A lidar looks out through a slot across the front of our robot's sheet-steel body. This part closes the slot's bottom, so nobody looks or reaches into the machine.

Take the lidar's axis, at the level of the slot's bottom, as datum. The body's inside faces lie 54.5 mm ahead and 178.5 to each side, with front corners of 18.5 radius. The slot's back wall is 1.5 thick and stands on your part. Seen from above its front face is a V with a blunt tip: 50 wide at 54 behind the axis, then straight out to both sides at 184 behind.

The lidar, 72 across, passes up through the part and reaches 43 above it. It is put in from below after the body is welded and coated. The upper surface must not rise into the scanner's view. It is wiped with disinfectant. Build rate: 300 a year.

The body is welded from 1.5 mm DC01, so the floor is the same sheet. It then welds without burning through the thinner side, and takes the same white powder coat. A flat laser-cut blank is enough: nose, sides and back wall hold its edges, so it needs no flanges of its own.

The outline follows the body's inside, with 18.5 mm radii at the front corners. At the rear it follows the V, but runs on 8 mm behind the wall's front face, measured along the robot. Square to the slanting parts that is about 6 mm. The slanting parts of the wall therefore stand fully on the floor, with a land of over 4 mm behind it for the weld.

The hole for the lidar is 76 mm, which leaves 2 all round. That takes up the error between the welded body and the separately mounted scanner, and still keeps fingers out. The gap is not sealed, so the floor must be wiped and not flooded.

CAD program (build123d, mm):

```python
"""Slot floor. The origin lies 214 mm behind the lidar's axis, on the upper face; the front looks toward -y."""

from build123d import *

WIDTH, LENGTH = 360, 540
SKIN = 1.5
NOSE_R = 20
SLOT_END_Y, SLOT_APEX = -30, (25, -160)
INSIDE_X, INSIDE_Y = WIDTH / 2 - SKIN, LENGTH / 2 - SKIN
LIDAR_Y = -214
LIDAR_D = 72


def mirrored(points):
    """One half of a line, carried on round its other half."""
    return [*points, *((-x, y) for x, y in reversed(points))]


def slot_plan(front, rear):
    """Floor or ceiling of the lidar slot: from the front back to a land behind the slot's wall."""
    with BuildSketch() as plan:
        Polygon(*mirrored([(INSIDE_X, front), (INSIDE_X, SLOT_END_Y + rear), (SLOT_APEX[0], SLOT_APEX[1] + rear)]), align=None)
    return plan.sketch


with BuildPart() as floor:
    with BuildSketch() as plan:
        add(slot_plan(-INSIDE_Y, 8))
        fillet(plan.vertices().group_by(Axis.Y)[0], NOSE_R - SKIN)
        with Locations((0, LIDAR_Y)):
            Circle(LIDAR_D / 2 + 2, mode=Mode.SUBTRACT)
    extrude(amount=-SKIN)

result = floor.part
```
